Background: a dancing toy's left forearm and mitten hand, in one piece. It has no drive of its own; a fixed pin behind it must bend the elbow as the upper arm swings. Angles are seen from the front, from the outward horizontal; the datum is the elbow's axis.

Requirements:
- Turn on a 4 mm boss, 3.16 mm long, between a 5 mm washer behind and a ball of 3.9 mm radius in front.
- Follow a fixed 2.2 mm pin that enters 2.0 mm from behind. In the dance its distance from the elbow varies between 5.0 and 7.3 mm.
- Arm low: the pin lies at 137°, and the hand should point to about 30°. Arm raised: pin at 247°, hand at about 140°.
- Stop the arm in both directions when the pin is 7.6 mm away.
- Stay within 34 mm of the elbow, as the head is near.
- Bear 3 N at the fingertips when the arm is at its stop; before that it gives way.
- Volume: 300,000 a year.

In both positions the pin lies 107° ahead of the hand, so a short tail at that angle, with a straight groove in its rear face, does the whole job. Both ends of the swing carry the pin out to 7.3 mm. A groove that ends with the pin at 7.6 mm stops the arm both ways, behind a wall of about 1 mm.

The groove is 2.32 mm wide and 2.15 mm deep in a 3 mm tail, which leaves a floor of 0.85 mm. At the stop, a push of 3 N at 31 mm presses the pin on its side with 3 × 31 / 7.6 = 12 N. The hub is 3 mm thick as well, for 0.08 mm of play at each face of the boss, and a round recess in front clears the ball by 0.15 mm.

The piece is moulded in ABS and gated on the edge of the mitten. The arm is about 4 mm thick and ends 31.1 mm from the elbow. It has a separate thumb and a shallow dished palm.

The part in CadQuery (millimetres):

```python
"""Left forearm."""

import math
import cadquery as cq

DRAFT = 0.6  # posts, ribs and holes
SKIN_DRAFT = 1.5
PLAY = 0.12  # across the pivots and forks of the limbs
LEAD = 0.3  # lead-in of pegs and holes
GAP = 0.15  # between pieces that pass each other
SHOULDER = (10.8, 28)
UPPER_ARM_LENGTH = 21.3
ARM_RISE = 12  # at mid stroke
YOKE_PIN = (26.7, 31.4)
TAIL_ANGLE = 107  # between a forearm and its tail
YOKE_FRONT = 1.4
FOREARM_BACK = YOKE_FRONT + GAP
TAIL_FRONT = FOREARM_BACK + 3
FOREARM_SEAM = TAIL_FRONT - 0.1
SCREW_POST = 4
ELBOW_BALL_R = 3.9
ELBOW_HUB_R = 3.7
FOREARM = [
    (2, -3.6, 1.6, 2), (7, -4.1, 1.8, 2.05), (12, -4.6, 3.1, 2.1), (15.8, -5.1, 4.5, 2.15), (17.6, -4.9, 4.6, 1.9), (21, -5.3, 5, 1.9),
    (25, -5.5, 5.3, 2.1), (28, -4.7, 4.7, 1.8), (30, -3.1, 3.1, 1.15), (30.9, -1.5, 1.5, 0.6), (31.1, -0.6, 0.6, 0.25),
]
THUMB_ROOT, THUMB_ANGLE = (18.4, 2), 66
THUMB = [(0, 3.1, 1.5), (2.5, 2.9, 1.6), (5, 2, 1.4), (6.8, 1.3, 1), (7.6, 0.8, 0.6), (7.9, 0.3, 0.25)]
PALM_AT, PALM_R, PALM_FLOOR = (22, 0), 7, 1.3
TAIL_WIDTH = 4.4
TAIL_EDGE = 0.9
TAIL_GROOVE = 2.15
YOKE_PIN_D = 2.2
SHOULDER_ROCKER = (0, 18.3)
SHOULDER_ROCKER_R = 8.55
OVERRUN = 1  # degrees of the shoulder rocker past its stroke, at which arms and head meet their stops
CASE_SIDE = 6
THROW = 1.5
SLIDER_THICK = 1.5


def sin(degrees):
    return math.sin(math.radians(degrees))


def cos(degrees):
    return math.cos(math.radians(degrees))


def polar(radius, angle, start=(0, 0)):
    return (start[0] + radius * cos(angle), start[1] + radius * sin(angle))


def heading(a, b):
    return math.degrees(math.atan2(b[1] - a[1], b[0] - a[0]))


def fork_turn(rocker, radius, axle, tilt):
    """How far a fork on axle is turned by the pin of a rocker that is tilted from mid stroke."""
    pin = polar(radius, heading(rocker, axle) + tilt, rocker)
    return heading(pin, axle) - heading(rocker, axle)


def arm_pose(tilt):
    """Angle of the left upper arm, its elbow, and the angle of the forearm. The right arm is its image at -tilt."""
    rise = ARM_RISE + fork_turn(SHOULDER_ROCKER, SHOULDER_ROCKER_R, SHOULDER, tilt)
    elbow = polar(UPPER_ARM_LENGTH, rise, SHOULDER)
    return rise, elbow, heading(YOKE_PIN, elbow) + 180 - TAIL_ANGLE


SLIDER_LOW = CASE_SIDE + GAP
DRIVE_ARM = SLIDER_LOW + SLIDER_THICK / 2  # from the shoulder rocker's pivot across to the arm slider's pin
STOP_TILT = math.degrees(math.atan(THROW / DRIVE_ARM)) + OVERRUN


def section(x, y0, y1, height, n):
    """The outline across X at x: y0 to y1 wide at mid height, height up and down from there; n is 2 for an ellipse, 7 for nearly square.

    For draft, both halves lean in from the middle.
    """
    y, half, edges, count = (y0 + y1) / 2, (y1 - y0) / 2, [], 16
    lean = min(math.tan(math.radians(SKIN_DRAFT)) * height, 0.6 * half)
    turns = [k * math.pi / 400 for k in range(401)]
    rise = [abs(math.sin(t)) ** (2 / n) if 0 < k < 400 else 0 for k, t in enumerate(turns)]
    for high in (height, -height):
        fine = [
            cq.Vector(x, y + (half - lean * r) * math.copysign(abs(math.cos(t)) ** (2 / n), math.cos(t)), high * r)
            for t, r in zip(turns, rise)
        ]
        run = [0]
        for a, b in zip(fine, fine[1:]):
            run.append(run[-1] + (b - a).Length)
        points, i = [fine[0]], 0
        for k in range(1, count):
            s = run[-1] * k / count
            while run[i + 1] <= s:
                i += 1
            points.append(fine[i] + (fine[i + 1] - fine[i]) * ((s - run[i]) / (run[i + 1] - run[i])))
        points.append(fine[-1])
        ways = [cq.Vector(0, -lean, way * high).normalized() * (run[-1] / count) for way in (1, -1)]
        edges.append(cq.Edge.makeSpline(points, tangents=ways, parameters=list(range(count + 1)), scale=False))
    return cq.Wire.assembleEdges(edges)


def even(rows, count):
    """So many rows at even steps, on curves that pass through the given ones and never overshoot them."""
    steps = [math.hypot(b[0] - a[0], max(abs(v - u) for u, v in zip(a[1:], b[1:]))) for a, b in zip(rows, rows[1:])]
    rates = [[(v - u) / h for u, v in zip(a, b)] for a, b, h in zip(rows, rows[1:], steps)]
    slopes = [rates[0], *([2 * p * q / (p + q) if p * q > 0 else 0 for p, q in zip(a, b)] for a, b in zip(rates, rates[1:])), rates[-1]]
    out = []
    for i in range(count):
        s, k = i * sum(steps) / (count - 1), 0
        while k < len(steps) - 1 and s > steps[k]:
            s, k = s - steps[k], k + 1
        t, h = s / steps[k], steps[k]
        out.append([
            (1 + 2 * t) * (1 - t) ** 2 * a + t * (1 - t) ** 2 * h * p + t * t * (3 - 2 * t) * b + t * t * (t - 1) * h * q
            for a, b, p, q in zip(rows[k], rows[k + 1], slopes[k], slopes[k + 1])
        ])
    return out


def body(rows, count, n):
    """A smooth solid along X through rows (x, y0, y1, height)."""
    return cq.Workplane(obj=cq.Solid.makeLoft([section(*row, n) for row in even(rows, count)]))


def level(z):
    return cq.Workplane("XY", origin=(0, 0, z))


def slot(near, far, width, mouth, depth, lead=LEAD):
    """The steel for a slot from near to far along X, with a lead-in at its mouth."""
    middle, length = (near + far) / 2, far - near
    flare = (
        level(mouth).center(middle, 0)
        .slot2D(length + width + 2 * lead, width + 2 * lead)
        .workplane(offset=lead)
        .slot2D(length + width, width)
        .loft(ruled=True)
    )
    return level(mouth).center(middle, 0).slot2D(length + width, width).extrude(depth).union(flare)


def make_left_forearm():
    """The yoke's pin runs in a closed groove of the tail, whose far end stops the arm both ways."""
    near = UPPER_ARM_LENGTH - math.dist(SHOULDER, YOKE_PIN) - 0.2
    far = max(math.dist(arm_pose(way * STOP_TILT)[1], YOKE_PIN) for way in (1, -1))
    tail = (
        level(FOREARM_BACK).center(far / 2, 0)
        .slot2D(far + TAIL_WIDTH, TAIL_WIDTH)
        .extrude(TAIL_FRONT - FOREARM_BACK)
        .faces(">Z").edges().fillet(TAIL_EDGE)
        .rotate((0, 0, 0), (0, 0, 1), TAIL_ANGLE)
    )
    groove = slot(near, far, YOKE_PIN_D + PLAY, FOREARM_BACK, TAIL_GROOVE).rotate((0, 0, 0), (0, 0, 1), TAIL_ANGLE)
    thumb = (
        body([(x, -wide, wide, half) for x, wide, half in THUMB], 14, 2.2)
        .rotate((0, 0, 0), (0, 0, 1), THUMB_ANGLE)
        .translate((*THUMB_ROOT, FOREARM_SEAM))
    )
    palm = cq.Workplane("XZ", origin=(*PALM_AT, FOREARM_SEAM + PALM_FLOOR + PALM_R)).sphere(PALM_R)
    ball_r, ball_height = ELBOW_BALL_R + GAP, 9 - TAIL_FRONT
    ball_room = cq.Solid.makeCone(
        ball_r, ball_r + ball_height * math.tan(math.radians(DRAFT)), ball_height, cq.Vector(0, 0, TAIL_FRONT), cq.Vector(0, 0, 1)
    )
    hub = level(FOREARM_BACK).circle(ELBOW_HUB_R).extrude(TAIL_FRONT - FOREARM_BACK)
    screw_hole = SCREW_POST + PLAY
    return (
        body(FOREARM, 32, 2.4)
        .translate((0, 0, FOREARM_SEAM))
        .union(thumb)
        .cut(palm)
        .cut(cq.Workplane(obj=ball_room))
        .union(hub)
        .union(tail)
        .cut(groove)
        .copyWorkplane(level(TAIL_FRONT))
        .pushPoints([(0, 0)])
        .cskHole(screw_hole, screw_hole + 2 * LEAD, 90)
    )


result = make_left_forearm()
```
